An autonomous forklift needs a cross-wall that carries its mast, 200 a year, standing on the chassis floor; heights are from the floor's top and widths from the centreline. The mast's two flat ties lie against its front at heights 0 to 220 and 380 to 600 mm, with M16 threads 165 and 255 mm out on each side at heights 185 and 565, and they bring up to 14 kN m of forward moment and 20 kN of weight. Behind it stand two webs 315 to 330 mm out and a hydraulic pack with two M10 threads 82 mm apart at height 417; wheel decks have their undersides at 248 from 330 mm outward, the side skins' inner faces are 604 mm out, hoses and cables must pass between the ties, and a thin cable passes 570 mm out at height 190 on each side.

The moment pulls on the upper bolts: 14 kN m / 0.38 m = 37 kN, or 9.2 kN each. Between the webs this bends the plate with 9.2 x 60 + 9.2 x 150 = 1,930 N m. I choose 20 mm S355, cut from plate and welded in. At its weakest, above the hose opening and through a bolt hole, 237 mm of height remains and the stress is about 120 MPa.

The outline is wide at the foot and steps in at height 248, so the wheel decks rest on its shoulders. It rises to 610, which leaves 45 mm above the upper bolts.

Two openings of 140 x 110 mm, with 25 mm corners, lie in the gap between the ties and pass hoses and cables. The pack's screws are countersunk from the front, which keeps the face flat for the upper tie. Two 20 mm holes take the side cables with grommets.

The model, in CadQuery:

```python
"""Bulkhead. X runs forward, y to the left and z up; the chassis floor's top is at z = 90, so a height in the brief is z - 90."""

import cadquery as cq

HALF = 612
FLOOR_Z = (70, 90)
SKIRT = 8
BULKHEAD_X, BULKHEAD_TOP = (-285, -265), 700
CHEEK_Y = (330, 345)
DECK_Z = (338, 368)
EDGE_CABLE = (570, 280)
MOUNT_Z = (90, 470)
MOUNT_BOLT_Z = 185
MOUNT_BOLT_Y = (165, 255)
PACK_AT = (-368, 507)
CLEAR = {3: 3.4, 4: 4.5, 5: 5.5, 6: 6.6, 8: 9, 10: 11, 12: 13.5, 16: 17.5, 20: 22}
SUNK = {4: 8.96, 5: 11.2, 6: 13.44, 8: 17.92, 10: 22.4, 12: 26.88, 16: 33.6}  # ISO 10642 heads
SIDES = (-1, 1)  # right, left


def size(span):
    return abs(span[1] - span[0])


def mirrored(half):
    """The corners of an outline that is symmetric about its y axis."""
    return [*half, *((-x, y) for x, y in half[::-1])]


BULKHEAD_BOLTS = [(side * y, z + MOUNT_BOLT_Z) for z in MOUNT_Z for side in SIDES for y in MOUNT_BOLT_Y]
PACK_SCREWS = [(y, PACK_AT[1]) for y in (-41, 41)]
EDGE_CABLE_HOLES = [(side * EDGE_CABLE[0], EDGE_CABLE[1]) for side in SIDES]

inside = HALF - SKIRT
face = cq.Workplane("YZ", origin=(BULKHEAD_X[1], 0, 0))
windows = (
    face.pushPoints([(side * 210, 390) for side in SIDES])
    .rect(140, 110)
    .extrude(-size(BULKHEAD_X))
    .edges("|X")
    .fillet(25)
)
bulkhead = (
    face.polyline(mirrored([(inside, FLOOR_Z[1]), (inside, DECK_Z[0]), (CHEEK_Y[0], DECK_Z[0]), (CHEEK_Y[0], BULKHEAD_TOP)]))
    .close()
    .extrude(-size(BULKHEAD_X))
    .cut(windows)
    .pushPoints(BULKHEAD_BOLTS)
    .hole(CLEAR[16])
    .pushPoints(EDGE_CABLE_HOLES)
    .hole(20)
    .pushPoints(PACK_SCREWS)
    .cskHole(CLEAR[10], SUNK[10], 90)
)

result = bulkhead
```
